A van's side hatch is held shut by two quarter-turn latches, and each needs a fixed upright to catch behind. The upright stands on a steel rail whose top is 245 mm above the road and reaches a steel floor bearer at 620 mm. The latch axis is 352 mm up and 50 mm to one side of the upright's middle. Its cam reaches 52 mm from that axis and turns in a plane 20.5 mm behind the hatch sheet's inner face. At the rear upright the hatch ends 50 mm from the latch axis, and after a 3 mm gap a fixed skirt begins, which must be bonded to the same upright. Someone may pull at the locked hatch with 300 N. Yearly need: 3,200, in spray and salt.

The cam sets the depth. A 20 mm deep section touches the hatch in front and leaves 0.5 mm for the cam to swing in behind.

The width comes from the rear position, where hatch and skirt share the face. At 40 mm, the hatch gets 20 mm to rest on and the skirt 17 mm for its bond. The cam then overlaps the post by 22 mm.

A pull of 300 N at the latch bends the 375 mm post by 300 x 107 x 268 / 375 = 23 N m. On a section modulus of about 1,350 mm³ this is 17 MPa, so a 2 mm wall in S235 is ample. Rail and bearer are steel too, so a length of box section, sawn square and welded at both ends, does the whole job.

The part in CadQuery (millimetres):

```python
"""Keeper post."""

import cadquery as cq

SLIM = (20, 40, 2)
RAIL_TOP = 620
SKIRT_RAIL_TOP = 245


def tube(section, span):
    """A length of box section."""
    w, h, wall = section
    length = span[1] - span[0]
    plane = cq.Workplane("XY", origin=(0, 0, span[0]))
    hollow = (
        plane.rect(w - 2 * wall, h - 2 * wall)
        .extrude(length)
        .edges("|Z")
        .fillet(wall)
    )
    return plane.rect(w, h).extrude(length).edges("|Z").fillet(2 * wall).cut(hollow)


section = SLIM
span = (SKIRT_RAIL_TOP, RAIL_TOP)

result = tube(section, span)
```
